On the front wheel of a small robot's track, this part sits between the head of the M4 × 55 axle screw, 7 mm across, and the outer bearing's inner ring. Take z = 0 on that ring's face, positive outboard: the ring is 4 mm in bore and 5.5 mm outside, with the bearing's shield and turning outer ring just beyond it; inboard of z = 0 the screw passes 24 mm of wheel, 18 mm of spacer, a 2 mm wall and a 1 mm washer before a lock nut 5 mm high, and the track's edge lies at z = 9.4, which nothing should pass. The nut is tightened to 1.2 N m, which clamps the stack with up to 1.9 kN for years. Yearly need: 4,000.

The stack behind the bearing takes 24 + 18 + 2 + 1 + 5 = 50 mm of a 55 mm screw. A sleeve 4 mm long uses up the rest and leaves 1 mm of thread beyond the lock nut. With the screw's head it stays well inside the track's edge.

It may touch only the inner ring. The outside is 7 mm, like the screw's head, and a 0.75 mm chamfer brings the bearing end down to 5.5 mm, clear of shield and outer ring. The bore is 4.2 mm for the M4 shank.

That narrow end is the weakest section: 1.9 kN on 9.9 mm² is about 190 MPa. Nylon would creep and let the nut go slack; 6061-T6 yields at about 275 MPa. The piece is turned, drilled and parted from bar in one clamping.

The part in build123d (millimetres):

```python
"""Idler sleeve."""

from functools import cache
from build123d import *

CAP_LENGTH = 4
SLEEVE_D = 7
TUBE_D, TUBE_BORE = 5.5, 4.2  # outside of the bearing end, clear of the shield; bore for the M4 shank
UP = (Align.CENTER, Align.CENTER, Align.MIN)
SLEEVE_NOSE = (SLEEVE_D - TUBE_D) / 2


def bearing_sleeve(length):
    """z = 0 on the bearing's inner ring."""
    with BuildPart() as sleeve:
        Cylinder(SLEEVE_D / 2, length, align=UP)
        chamfer(sleeve.edges().group_by(Axis.Z)[0], SLEEVE_NOSE)
        Cylinder(TUBE_BORE / 2, length, align=UP, mode=Mode.SUBTRACT)
    return sleeve.part


@cache
def make_idler_sleeve():
    return bearing_sleeve(CAP_LENGTH)


result = make_idler_sleeve()
```
